This upright holds the free end of a long ball screw on a machine bed, and is also the end stop of the slide that the screw drives. Lengths run from the inboard face of the bearing pair, positive outward.

- Bearings: two side by side, 62 mm outside diameter, 32 mm long together. They must slide as the screw grows outward by 0.8 mm, yet not tilt.
- The 40 mm screw thread reaches up to 0.
- It stands for good on a steel base plate, 160 x 80 mm, whose top lies 86.4 mm below the screw's axis.
- A 50 mm buffer strikes at -3 mm, centred 58 mm below the axis, with up to 18 kN.
- The blow must not reach the bearings.
- An inductive switch passes with its face 48 mm to one side of the axis and must read the upright.
- 20 a year.

It is welded to its base, which decides the material: S235, milled from a block. Welding would pull a finished bore out of true, so the seat is bored afterwards.

The block is 88 mm wide, which puts its flank 4 mm from the switch and leaves 13 mm of wall beside the bearings. It is 37.7 mm thick. The seat is 62 mm with a sliding fit and 35.7 mm deep, so both bearings are held over their full length and the pair cannot tilt. Outward there is 2.7 mm beyond the pair, less a 0.5 mm chamfer, for 0.8 mm of growth.

Toward the slide a 2 mm lip remains, 1 mm clear of the bearings, so the buffer's blow goes into the block. The buffer lands on solid metal, since its upper edge is 33 mm below the axis and the 52 mm screw hole ends at 26 mm. The top has a low crown.

The model, in CadQuery:

```python
"""Pedestal. The screw's axis is x = y = 0, with y up and z outward; the inboard face of the bearing pair, from which the lengths above run, lies at z = -3."""

import cadquery as cq

T13 = 12.7
LEAD_IN = 0.5
SHIM = 0.91  # nominal: each is made up from sheets of 0.3 and more when its axis is aligned
NIP = 0.3  # the housing at the screw's driven end has a seat this much shallower than its clamped pair; this block borrows its sizes, but the pair here floats
SLIDING_SEAT = 0.01  # ISO 286 H6, greased, for outer rings that float
B206 = dict(outer=62, width=16)
LIP = 6
PAIR_206 = 2 * B206["width"]
TRAVEL_HOUSING = dict(w=88, height=100, seat=PAIR_206 - NIP)
CROWN = 6
NEAR_LIP = 2
NEAR_SEAT_Z = NEAR_LIP - LIP


def end_pedestal(size, bearing, lip, fit, floor):
    """An upright with a low crown; its face toward the nut lies at z = -lip, and its seat ends at z = floor."""
    w, low = size["w"] / 2, T13 + SHIM - size["height"]
    return (
        cq.Workplane("XY", origin=(0, 0, -lip))
        .moveTo(-w, w - CROWN)
        .lineTo(-w, low)
        .lineTo(w, low)
        .lineTo(w, w - CROWN)
        .threePointArc((0, w), (-w, w - CROWN))
        .close()
        .extrude(lip + size["seat"])
        .edges("|Z")
        .edges(">Y")
        .fillet(CROWN)
        .faces(">Z")
        .workplane(origin=(0, 0, 0))
        .cboreHole(bearing["outer"] - 10, bearing["outer"] + fit, size["seat"] - floor)
        .faces(">Z")
        .edges(cq.selectors.RadiusNthSelector(1))
        .chamfer(LEAD_IN)
    )


result = end_pedestal(TRAVEL_HOUSING, B206, LIP, SLIDING_SEAT, NEAR_SEAT_Z)
```
